Needed 500,000 times a year, this is the permanent pivot of a finger lever in an eyelash curler. It passes through two fixed steel cheeks, each 1.2 mm thick and 4.3 mm wide with 3.5 mm between them, the near one with a 2.1 mm hole and the far one with a 1.5 mm hole, and through the lever's 2.1 mm holes between them. It carries about 90 N across its axis, must leave the lever free to turn once fastened, and must be smooth outside, since it is handled and wiped.

If fastening squeezed the whole stack, the lever would jam. So the shank is stepped: 2 mm in diameter for 4.7 mm, through the near cheek and the gap, then 1.4 mm through the far cheek. The shoulder bears on the inside of the far cheek, on a ledge 0.25 mm wide, and spinning the tail over clamps that cheek alone.

The head is a dome 3 mm across and 1 mm high, and the set tail a dome 2.4 mm across and 0.6 mm high. Each overlaps its hole by 0.45 mm all round and stays within the cheek's width.

Half of the 90 N on the 1.54 mm² tail is only 29 MPa in shear. Ductile 304 wire suits both the cold heading and the spinning, and polished it needs no plating.

The part in CadQuery (millimetres):

```python
"""Rivet. The head bears on z = 0. The shoulder bears inside the far cheek, so that setting the tail leaves the lever free."""

import math

import cadquery as cq

GAP_W = 3.5  # between the cheeks
CHEEK_T = 1.2
HEAD_D, HEAD_H = 3, 1
RIVET_D = 2
TAIL_D = 1.4
SET_D, SET_H = 2.4, 0.6
SHOULDER = CHEEK_T + GAP_W

end = -SHOULDER - CHEEK_T


def dome_mid(d, h):
    """Middle of a dome's profile arc: distance from the axis, height above the rim."""
    r = (d**2 / 4 + h**2) / (2 * h)
    a = math.asin(d / 2 / r) / 2
    return r * math.sin(a), h - r + r * math.cos(a)


head_x, head_z = dome_mid(HEAD_D, HEAD_H)
set_x, set_z = dome_mid(SET_D, SET_H)

result = (
    cq.Workplane("XZ")
    .moveTo(0, HEAD_H)
    .threePointArc((head_x, head_z), (HEAD_D / 2, 0))
    .lineTo(RIVET_D / 2, 0)
    .lineTo(RIVET_D / 2, -SHOULDER)
    .lineTo(TAIL_D / 2, -SHOULDER)
    .lineTo(TAIL_D / 2, end)
    .lineTo(SET_D / 2, end)
    .threePointArc((set_x, end - set_z), (0, end - SET_H))
    .close()
    .revolve(360, (0, 0, 0), (0, 1, 0))
)
```
